- Fixed part of one tailplane half on a survey drone. The same piece must serve left and right. 800 a year.
- Datum: root leading edge, x aft, y outboard from the aircraft's centre plane.
- Root rib: 222 mm chord, symmetrical section 11% thick, ends at y 63; it takes a tongue from y 56.4.
- An 8 mm carbon tube at x 115, y 6 to 266, plugs into the tail.
- A latch stud, 6 mm in diameter, enters at x 93 as far as y 65.5. The latch beside it fills x 77.5 to 103.5 up to y 63.
- Elevator: hinge line at x 169, y 63 to 305, four hinges at y 85, 151, 217 and 283, with leaves 12 mm wide, 13 mm long and 1.2 mm thick.
- Air load 13 N at 25 m/s. Rain, and handling when packed.

One piece for both sides means a section that can be turned over, so everything is symmetrical about the chord plane. Bead foam is moulded round the carbon tube, which bonds the two without a glue joint.

The tube takes the bending. 13 N acting about 150 mm from the root gives 1.95 N m, or 57 MPa in an 8 x 6 mm tube.

The chord narrows from 222 mm to 181 mm at y 310, and a rounded tip ends at y 354. Two tapered hollows, ahead of and behind the tube, save weight. They open at the root, so slides can pull their cores out.

The rear edge stops 1.7 mm ahead of the hinge line. Beyond y 306 the tip keeps its full chord and shields the elevator's end. A notch in the root tongue clears the latch, and a 7 mm bore clears the stud.

The model, in build123d:

```python
"""Tailplane. Here x points forward from the root leading edge, so the brief's distances aft are negative."""

import math
from functools import cache
from build123d import *

CUT = Mode.SUBTRACT
WALL, CUFF = 2.0, 1.4  # nylon mouldings, and their rims round the foam
TRAILING_EDGE = 3.0
TAIL_CHORD = 222
TAIL_THICKNESS = 0.11
TAILPLANE_ROWS = [(63, 0, -TAIL_CHORD), (310, -28, -209)]
TAILPLANE_TIP_ROWS = [TAILPLANE_ROWS[-1], (326, -35, -208), (340, -52, -207), (349, -76, -207), (354, -105, -206)]
STUD_D = 6
HINGE_GAP = 1.7
HINGE_LEAF = 13
HINGE_W = 12
HINGE_T = 1.2
END_GAP = 1
TAILPLANE_FACE_Y = 54.4
TAILPLANE_Y = TAILPLANE_ROWS[0][0]
TAIL_STUD_X = -93
TAIL_TUBE_X = -115
TAIL_TUBE_D = 8
TAIL_TUBE_Y = (6, 266)
TAIL_STUD_L = 11.5
BUTTON_BOX_X = (-10.5, 15.5)
TAIL_CORE_Y = 296
TAIL_CORES = [([(-14, 3.3), (-35, 6.5), (-58, 7.8), (-73, 7.8)], [(-42, 3.3), (-58, 5.4), (-68, 6), (-73, 6.2)]), ([(-123, 6.1), (-150, 4.2)], [(-123, 5.2), (-150, 3.4)])]
ELEVATOR_HINGE_X = -169
ELEVATOR_Y = (TAILPLANE_Y, 305)
ELEVATOR_LINE = Pos(ELEVATOR_HINGE_X, 0, 0)
ELEVATOR_HINGES = (85, 151, 217, 283)


def block(x, y, z, mode=Mode.ADD):
    """Adds a box to the open part."""
    add(box(x, y, z), mode=mode)


def outline(*corners):
    """A face through corners (u, v) or (u, v, radius)."""
    points = [c[:2] for c in corners]
    turning = sum(a[0] * b[1] - a[1] * b[0] for a, b in zip(points, points[1:] + points[:1]))
    with BuildSketch() as sketch:
        Polygon(*(points if turning > 0 else points[::-1]), align=None)
        for u, v, radius in (c for c in corners if len(c) == 3):
            fillet(sketch.vertices().sort_by_distance((u, v, 0))[0], radius)
    return sketch.face()


def twin(*corners):
    """The outline whose one side has these corners, and whose other side mirrors them."""
    return outline(*corners, *((u, -v, *r) for u, v, *r in reversed(corners)))


def both(half):
    return -half, half


def about(middle, size):
    return middle - size / 2, middle + size / 2


def at_y(y):
    """Sketch plane (x, z); it extrudes toward -y."""
    return Plane.XZ.offset(-y)


def box(x, y, z):
    """The box between two values of each of x, y and z."""
    low, high = zip(*map(sorted, (x, y, z)))
    return Solid.make_box(*(b - a for a, b in zip(low, high)), Plane(low))


def aerofoil(plane, nose, tail, thickness, camber=0.0, swell=0.0, upto=1.0, edge=TRAILING_EDGE):
    """A four-digit section on a plane, swollen all round by swell and cut off at the share upto of its chord."""
    chord = nose - tail

    def point(t):
        s = t * t
        half = 5 * thickness * chord * (0.2969 * abs(t) - 0.126 * s - 0.3516 * s**2 + 0.2843 * s**3 - 0.1036 * s**4) + edge * s / 2
        line = camber * chord * (1 - ((s - 0.4) / (0.4 if s < 0.4 else 0.6)) ** 2)
        return Vector(nose - chord * s, line + math.copysign(half, t))

    spots = [math.sqrt(upto) * k / 12 for k in range(-12, 13)]
    points = [point(t) + (point(t + 1e-4) - point(t - 1e-4)).normalized().cross(Vector(0, 0, swell)) for t in spots]
    points = [plane.from_local_coords(p) for p in points]
    return Wire([Edge.make_spline(points, parameters=list(range(25))), Edge.make_line(points[-1], points[0])])


def tail_section(y, swell=0.0, upto=1.0):
    return aerofoil(at_y(y), 0, -TAIL_CHORD, TAIL_THICKNESS, 0, swell, upto)


def ruled(*sections):
    return Solid.make_loft(list(sections), ruled=True)


def flying_surface(plane, rows, tip_rows, thickness, camber=0.0, edge=TRAILING_EDGE):
    """Straight panels through rows, closed by a rounded tip."""
    with BuildPart() as part:
        for some, straight in ((rows, True), (tip_rows, False)):
            add(Solid.make_loft([aerofoil(plane(at), nose, tail, thickness, camber, edge=edge) for at, nose, tail in some], straight))
    return part.part


@cache
def tailplane_skin():
    return flying_surface(at_y, TAILPLANE_ROWS, TAILPLANE_TIP_ROWS, TAIL_THICKNESS)


def hinge_slots(line, stations, way):
    """Slots for the hinges' leaves, ahead of the line (way = 1) or behind it."""
    return [line * box((0, way * (HINGE_LEAF + 0.3)), about(y, HINGE_W + 0.4), about(0, HINGE_T)) for y in stations]


def surface_cutout(line, span):
    return line * box((HINGE_GAP, -120), (span[0] - END_GAP, span[1] + END_GAP), both(40))


def tail_tenon(start):
    return ruled(tail_section(start, -CUFF - 0.1, 0.92), tail_section(TAILPLANE_Y, -CUFF, 0.92))


def tail_tube_room():
    return Solid.make_cylinder(TAIL_TUBE_D / 2, TAIL_TUBE_Y[1] - TAIL_TUBE_Y[0], Plane((TAIL_TUBE_X, TAIL_TUBE_Y[0], 0), z_dir=(0, 1, 0)))


def tailplane_cores():
    """The hollows, and the room for the stud's head, all open toward the root."""
    cores = [ruled(*((at_y(y) * twin(*side)).outer_wire() for y, side in zip((TAILPLANE_FACE_Y, TAIL_CORE_Y), ends))) for ends in TAIL_CORES]
    return [*cores, Solid.make_cylinder(STUD_D / 2 + 0.5, TAIL_STUD_L + 1, Plane((TAIL_STUD_X, TAILPLANE_FACE_Y, 0), z_dir=(0, 1, 0)))]


def point(place, x=0.0, y=0.0, z=0.0):
    return [round(v, 3) for v in (place * Pos(x, y, z)).position]


with BuildPart() as part:
    add(tailplane_skin())
    add(tail_tenon(TAILPLANE_FACE_Y + WALL))
    add(surface_cutout(ELEVATOR_LINE, (0, ELEVATOR_Y[1])), mode=CUT)
    block([TAIL_STUD_X + x for x in BUTTON_BOX_X], (TAILPLANE_FACE_Y, TAILPLANE_Y), both(15), CUT)
    add([*hinge_slots(ELEVATOR_LINE, ELEVATOR_HINGES, 1), tail_tube_room(), *tailplane_cores()], mode=CUT)

result = part.part
```
